- Carries the lower bearing unit of an upright ball screw over its belt drive, and covers the belt.
- Datums: the screw's axis, and the top of the base plate under the part. y runs toward the motor.
- Bearing unit: underside at 22.5 mm, flange 44 mm square, four M4 screws on a 44 mm circle. A lock nut 20 mm across its corners hangs 7 mm below it.
- Screw pulley: 35 mm diameter up to 12.2 mm, hub 18 mm up to 15.2 mm. Its set screw faces -y.
- Motor: axis at y = 84.5, shifted ±2 mm to tension the belt; shaft up to 14.7 mm. Four M5 button heads, 9.5 mm wide, on a 47.14 mm square need a 3 mm key from above.
- The frame's T-slot runs along x under the screw's axis.
- Room: x ±50, y from -22 to 120 mm.
- Load: 740 N down; 1470 N if the bed jams.
- 160 a year.

The bearing has to stand over a turning pulley, so the part is a bridge: a 7 mm deck on two walls 14 mm thick. I mill it from 6061 bar, so that seat and feet are parallel, and anodise it black.

The belt's pocket is 42 mm wide and the bearing's flange 44, so the flange laps each wall by 1 mm and part of its thrust goes straight down. Even if only the deck under the flange carried a jam, with the bore taken off, it would see 1470 x 42 / 4 / 147 = 105 MPa, less than half of what 6061-T6 yields at. M5 screws through the walls reach the frame's slot.

The 24 mm bore clears the lock nut. The pocket is open at the outer end, where a key reaches the pulley's set screw.

Over the motor the pocket is 62 mm square, because the screw heads reach 30.3 mm from its middle when the motor is shifted. Four 7.5 mm holes in the roof let the key follow them over the whole ±2 mm, so the belt is tensioned with its cover on.

CAD program (FreeCAD, mm):

```python
"""Lift bridge. Carries the screw's bearing, and guards the belt."""

import math
import FreeCAD as App
import Part
from FreeCAD import Vector

CLEAR = {3: 3.4, 4: 4.5, 5: 5.5, 6: 6.6, 8: 9}
BOTH = (-1, 1)
CORNERS = [(sx, sy) for sx in BOTH for sy in BOTH]


def square(pitch, x=0, y=0):
    return [(x + sx * pitch / 2, y + sy * pitch / 2) for sx, sy in CORNERS]


def span(size, middle=0):
    return middle - size / 2, middle + size / 2


BRIDGE_LONG, BRIDGE_HIGH, BRIDGE_DECK, BRIDGE_BORE = 70, 22.5, 7, 24
BELT_ROOM, PINION_ROOM, KEY_HOLE = 42, (62, 18), 7.5  # under the bridge; a key reaches the motor's screws through it
BRIDGE_SCREWS, BRIDGE_SINK = [(-28, 0), (28, 0)], (10, 1.5)
SUPPORT_HOLES = square(44 * math.sqrt(0.5))
LIFT_CENTRES = 84.5
NEMA_HOLES = square(47.14)


def rounds(d, z0, z1, points=((0, 0),)):
    """Cylinders from z0 to z1."""
    return [Part.makeCylinder(d / 2, z1 - z0, Vector(x, y, z0)) for x, y in points]


def oblong(us, vs, radius, high):
    """A block from z = 0 with rounded upright edges."""
    block = Part.makeBox(us[1] - us[0], vs[1] - vs[0], high, Vector(us[0], vs[0], 0))
    upright = [e for e in block.Edges if e.BoundBox.XLength < 1e-3 and e.BoundBox.YLength < 1e-3]
    return block.makeFillet(radius, upright)


def belt_rooms():
    """The pockets under the bridge."""
    wide, deep = PINION_ROOM
    return [
        oblong(span(wide), span(wide, LIFT_CENTRES), 5.2, deep),
        oblong(span(BELT_ROOM), (-26, LIFT_CENTRES - 25), 5.2, BRIDGE_HIGH - BRIDGE_DECK),
    ]


bridge = oblong(span(BRIDGE_LONG), (-20, LIFT_CENTRES + 34), 4, BRIDGE_HIGH)
for room in belt_rooms():
    bridge = bridge.cut(room)

holes = rounds(BRIDGE_BORE, 0, BRIDGE_HIGH)
holes += rounds(4, 0, BRIDGE_HIGH, SUPPORT_HOLES)
holes += rounds(CLEAR[5], 0, BRIDGE_HIGH, BRIDGE_SCREWS)
holes += rounds(BRIDGE_SINK[0], BRIDGE_HIGH - BRIDGE_SINK[1], BRIDGE_HIGH, BRIDGE_SCREWS)
holes += rounds(KEY_HOLE, 0, BRIDGE_HIGH, [(x, y + LIFT_CENTRES) for x, y in NEMA_HOLES])
for hole in holes:
    bridge = bridge.cut(hole)

result = bridge.removeSplitter()
Part.show(result)
```
